Before a small DC motor is packed in soft wax, any openings in its rear face have to be covered, or wax reaches the brushes. Pupils do this by hand.

The face is flat and 27.4 mm across. With its centre as datum, a round boss 8 mm across stands 1.5 mm high in the middle. Two solder tags, each 2.4 x 0.4 mm in section and 3 mm tall, stand at 8.8 mm to either side. Boss and tags must stay free, as wires are soldered to the tags afterwards.

The motor sits in a pot with a 29 mm bore at this end, and wax should still close round the rim. There is no load beyond the thumb that packs the wax. We need 30,000 a year, cheap enough to throw away if one goes on crooked.

A flat cover that pupils apply by hand points to self-adhesive PVC film, die-cut. It needs no tool to fit, and at 0.2 mm thick it takes almost no length from the pot.

The disc is 27.4 mm across, the full size of the face, so it covers everything but the boss, the tags and a narrow ring round each. That leaves 0.8 mm all round in the pot for wax.

The middle hole is 8.3 mm for the 8 mm boss, which also centres the sticker. Two 3 mm holes at 8.8 mm pass the tags. A tag measures 2.43 mm corner to corner, so it has about 0.3 mm a side. Round holes let the tags pass whichever way their flat sides face, and are simple to cut.

The part in build123d (millimetres):

```python
"""Rear sticker."""

from build123d import *

MOTOR_D = 27.4
MOTOR_BOSS_D = 8
TERMINAL_X = 8.8
STICKER_T, STICKER_PLAY, STICKER_HOLE_D = 0.2, 0.3, 3
TERMINALS = [(-TERMINAL_X, 0), (TERMINAL_X, 0)]

with BuildPart() as sticker:
    with BuildSketch():
        Circle(MOTOR_D / 2)
        Circle((MOTOR_BOSS_D + STICKER_PLAY) / 2, mode=Mode.SUBTRACT)
        with Locations(*TERMINALS):
            Circle(STICKER_HOLE_D / 2, mode=Mode.SUBTRACT)
    extrude(amount=STICKER_T)

result = sticker.part
```
